Each of the two throwing wheels in a ball launcher needs a cover on the side where the ball leaves. It should keep fingers and stray balls off the tread and still let air through. 6,000 a year, used outdoors.

Take the wheel's axis as origin, "ahead" along the ball's flight and "up" toward the ball's path:

- Wheel: 100 mm across, 52 mm wide, 6,000 rpm.
- The ball, 74 mm across, passes with its centre 84 mm up and needs a free way.
- Side plates: inner faces 42.5 mm to each side. Each has two holes for 2.9 mm screws, 44 mm ahead, 10 and 28 mm up.
- When the head tilts, whatever lies more than 50 mm ahead swings through a slot 92 mm wide.

I mould it in PA6, which is tough enough to take a ball at close range. It is a hood with 2.2 mm walls. The crown lies 60 mm ahead of the axis, so its inner face stays about 8 mm off the tread in the middle, and over 3 mm off at the sunken slots. The hood ends 44 mm up; the ball's lower side passes at 47, which leaves 3 mm.

The crown is flat for 34 mm and then chamfered to skirts 70 mm apart, so it clears the 92 mm slot by 11 mm a side. Four round bosses reach out to the side plates and take thread-forming screws from outside.

For air there are three slots on each side of the middle, 2.5 mm wide, too narrow for a finger. A shallow ramp sinks toward each one. A low ridge runs along the middle of the crown.

At the hood's upper edge the tread runs down into it. A wall that ended there would leave a gap 10 mm wide, enough to draw a finger in. So a lip goes on from this edge straight back toward the tread, by about 10 mm in the middle and less toward the sides, until about 4 mm is left. The ball's way itself has to stay open, so the launcher also needs a warning at its mouth to keep hands out while the wheels turn.

CAD program (CadQuery, mm):

```python
"""Guard. Origin on the wheel's axis: x to the side, y up toward the ball's path, z ahead."""

import math
import cadquery as cq

PILOT = {2.2: 1.7, 2.9: 2.3, 3.5: 2.8, 4.2: 3.3, 4.8: 3.8}  # holes for thread-forming screws
BOSS = {2.2: 5, 2.9: 6.4, 3.5: 7.4, 4.2: 8.6}
SIDES = (1, -1)  # right (+x), left
CHEEK_X = 42.5
GUARD = [(-33.5, 44), (44, 44), (25, 60), (-23, 60)]  # side view: toward the nip, ahead of the wheel's axis
GUARD_W, GUARD_SCREWS, GUARD_RIDGE, GUARD_EYE = (17, 33, 35), (10, 28), (11, 0.8), (23, -25.5, 2.5)
LOUVRES, LOUVRE = (-13, 2, 17), (7, 27, 8, 2, 2.5)  # places of the slots; from x to x, length and depth of the ramp, slot
LIP = [(16.3, 41.6), (30, 32.9), (30, 35.5), (16.9, 43.8)]  # right half, seen from ahead: it follows the hood's upper edge
LIP_END = [(31, 50), (31, 42.5), (16, 34.3)]  # right half, seen from the ball's path: how far back it reaches


def tan(degrees):
    return math.tan(math.radians(degrees))


def span(x0, x1, y0, y1):
    return [(x0, y0), (x1, y0), (x1, y1), (x0, y1)]


def outline(corners, inset=0.0, z=0.0):
    """A polygon through corners (x, y), anticlockwise, moved inward by inset."""
    if sum(a[0] * b[1] - a[1] * b[0] for a, b in zip(corners, corners[1:] + corners[:1])) < 0:
        corners = corners[::-1]
    points, moved = [cq.Vector(x, y, z) for x, y in corners], []
    for k, point in enumerate(points):
        come = (point - points[k - 1]).normalized()
        go = (points[(k + 1) % len(points)] - point).normalized()
        inward = cq.Vector(-come.y - go.y, come.x + go.x, 0)
        moved.append(point + inward * (inset / (1 + come.dot(go))))
    return cq.Wire.makePolygon(moved, close=True)


def stack(corners, levels, on="XY"):
    """A solid through one outline at several (height, inset)."""
    solid = cq.Solid.makeLoft([outline(corners, inset, z) for z, inset in levels], True)
    return cq.Workplane(obj=solid.moved(cq.Plane.named(on).location))


def prism(corners, z0, z1, draft):
    """The outline from z0 to z1; it narrows on the way by its draft."""
    return stack(corners, [(z0, 0), (z1, abs(z1 - z0) * tan(draft))])


def pegs(x0, x1, d):
    """Round bosses or holes at the guard's screws, from x0 out to x1 on both sides."""
    return (
        cq.Workplane("YZ", origin=(x0, 0, 0))
        .pushPoints([(u, GUARD[0][1]) for u in GUARD_SCREWS])
        .circle(d / 2)
        .extrude(x1 - x0)
        .mirror("YZ", union=True)
    )


def both(half):
    """A whole outline from its right half."""
    return half + [(-x, y) for x, y in half[::-1]]


def guard_cap(inset):
    """The guard's faceted crown, and the skirts below its chamfers."""
    crown, edge, skirt = GUARD_W
    base = GUARD[0][1]
    slope = lambda a, b: (a[0] + (a[0] - b[0]) * 24 / (b[1] - a[1]), base - 24)
    side_view = [slope(GUARD[0], GUARD[3]), slope(GUARD[1], GUARD[2]), *GUARD[2:]]
    levels = [(-skirt + inset, 15 + inset / 3), (-edge + 0.7 * inset, 6.5 + 0.8 * inset), (-crown + 0.2 * inset, inset)]
    return stack(side_view, levels + [(-x, d) for x, d in levels[::-1]], "YZ")


def louvres(inset):
    """The ramps that sink into the crown toward each slot."""
    (x0, x1, ramp, deep, slot), (crown, edge, _), top, grown = LOUVRE, GUARD_W, GUARD[2][1], 0.7 * inset
    fall = lambda x: max(x - crown, 0) * 6.5 / (edge - crown)

    def section(way, y, d):
        floor = [(x, top - fall(x) - d - inset) for x in (x0 - grown + d / 2, crown, x1 + grown - d / 4)]
        corners = floor + [(x1 + grown + 1, top + 2), (x0 - grown - 1.4, top + 2)]
        return cq.Wire.makePolygon([cq.Vector(way * x, y, z) for x, z in corners], close=True)

    ramps = [
        cq.Solid.makeLoft(
            [
                section(way, u - ramp - slot / 2, -0.1),
                section(way, u - slot / 2, deep),
                section(way, u + slot / 2 + grown, deep),
            ],
            True,
        )
        for way in SIDES
        for u in LOUVRES
    ]
    return cq.Workplane(obj=cq.Compound.makeCompound(ramps))


base, top, (_, edge, skirt), (x0, x1, _, _, slot) = GUARD[0][1], GUARD[2][1], GUARD_W, LOUVRE

ridge = prism(
    span(-GUARD_RIDGE[0] / 2, GUARD_RIDGE[0] / 2, GUARD[3][0] + 0.5, GUARD[2][0] - 0.5), top, top + GUARD_RIDGE[1], 50
)
guard = guard_cap(0).union(ridge).union(pegs(edge - 2, CHEEK_X, BOSS[2.9]))

inside = guard_cap(2.2).cut(louvres(2.2))
below = (
    cq.Workplane("XY")
    .rect(2 * (edge + 3), 200)
    .extrude(base)
    .cut(pegs(skirt - 2.2, CHEEK_X, BOSS[2.9]))
)
guard = guard.cut(inside).cut(below)

slots = (
    cq.Workplane("XY", origin=(0, 0, 40))
    .pushPoints([(way * (x0 + 2 + x1 - 1.5) / 2, u) for way in SIDES for u in LOUVRES])
    .rect(x1 - 1.5 - (x0 + 2), slot)
    .extrude(25)
)
guard = guard.cut(louvres(0)).cut(slots)

# two small round holes through the lower slope
eyes = (
    cq.Workplane("XY", origin=(0, 0, 40))
    .pushPoints([(way * GUARD_EYE[0], GUARD_EYE[1]) for way in SIDES])
    .circle(GUARD_EYE[2] / 2)
    .extrude(25)
)
guard = guard.cut(eyes)

# lip that keeps fingers out where the tread runs in
lip_end = cq.Workplane("XZ", origin=(0, 50, 0)).polyline(both(LIP_END)).close().extrude(20)
guard = guard.union(prism(both(LIP), base + 0.1, 33, 0.6).intersect(lip_end))

guard = guard.cut(pegs(edge + 0.5, 50, PILOT[2.9]))

result = guard
```
